Rain and hose water are kept out of a wall-mounted switch cabinet (IP65) by this ring, fixed to the door's inner face and pressed on a lip round the 350 x 550 mm opening. The lip's edge is turned outward to a band 6.5 mm wide, and 5.5 mm remains between it and the shut door; from the opening's centre, hinge brackets on the door begin at x -184.5, lock nuts reach x 166 and a stay rail reaches y 269. Two hinges and two locks can hold 1,100 N in all, the air is at -10 to 35 °C outside and about 56 °C inside, the door is opened only for service, and 2,000 rings are needed a year.

A limited closing force and a gap that varies with folded sheet call for soft closed-cell EPDM foam. It is 8 mm thick and squeezed to 5.5 mm, which is 31%. At under 50 kPa, even its full width pushes back with no more than 1,826 x 12 x 0.05 = 1,100 N.

The section is 12 mm wide and centred on the lip's 6.5 mm band. That leaves 2.75 mm on each side for a door that hangs slightly off. The outside measures 368.5 x 568.5 mm, so on the hinge side it ends about 0.2 mm from the brackets. The inside, 344.5 x 544.5 mm, clears the lock nuts and the stay rail.

The ring is die cut in one piece, with rounded corners, because a butt joint would be a place to leak. The sheet left over from its middle is too thick for the panel's other gaskets.

The model, in FreeCAD:

```python
"""Door seal."""

import FreeCAD as App
import Part
from FreeCAD import Vector

WIDTH = 400
HEIGHT = 600
FLANGE = 25
GUTTER = 6.5
SEAL_W, SEAL_T = 12, 8  # soft closed-cell EPDM foam, ASTM D1056 2A1, squeezed to 5.5 by under 50 kPa


def rounded_block(width, height, radius):
    block = Part.makeBox(width, height, SEAL_T, Vector(-width / 2, -height / 2, 0))
    corners = [e for e in block.Edges if e.BoundBox.ZLength > SEAL_T / 2]
    return block.makeFillet(radius, corners)


w, h = WIDTH - 2 * FLANGE + GUTTER, HEIGHT - 2 * FLANGE + GUTTER
seal = rounded_block(w + SEAL_W, h + SEAL_W, 8).cut(rounded_block(w - SEAL_W, h - SEAL_W, 4))

result = seal
Part.show(result)
```
